Two 3.7 m columns form the mast of a tote-handling robot. They are joined at foot and head, and need one more link between them so that side loads on one are shared by both.

Datum: the link's centre, midway between the columns and 2,450 mm above the floor.
- Each column carries a steel end plate, 34 mm wide and 116 high, with a 6 mm hole in its middle that vents the link during welding. The plates' facing sides are 572 mm apart.
- Totes lifted off the shelf below rise to 320 mm under the datum.
- The fork's slide passes overhead, no lower than 100 mm above the datum.
- Loads: 550 N along the link, from a fork stalled against a rack while the robot corners. The columns' racking adds up to 200 N m at each end, in the upright plane.
- Indoor use; 200 a year.

A rod would carry the 550 N, but not the end moments that stop the mast from racking. The link must be stiff in the upright plane and joined rigidly to both plates.

Rectangular steel tube does this from stock: 40 mm high, 30 wide, 3 thick. Its section modulus, with the rounded corners, is 3,830 mm³ about the bending axis, so 200 N m gives 52 MPa against the 235 of S235. The long side stands upright, where the moment acts.

At 30 mm wide it leaves 2 mm of each end plate on both sides for the weld, and much more above and below. It uses only 20 mm of the room over and under the datum.

It is sawn square to 572 mm. It has no holes of its own, and it is painted once the plates are welded on.

The model, in CadQuery:

```python
"""Tie tube."""

import cadquery as cq

COLUMN_Y = (298, 350)
TIE_PLATE = 12
TIE_WALL = 3


def make_tie_tube():
    length = 2 * (COLUMN_Y[0] - TIE_PLATE)
    tube = cq.Workplane("XZ").rect(30, 40).extrude(length / 2, both=True).edges("|Y").fillet(TIE_WALL + 1)
    bore = (
        cq.Workplane("XZ")
        .rect(30 - 2 * TIE_WALL, 40 - 2 * TIE_WALL)
        .extrude(COLUMN_Y[0], both=True)
        .edges("|Y")
        .fillet(1)
    )
    return tube.cut(bore)


result = make_tie_tube()
```
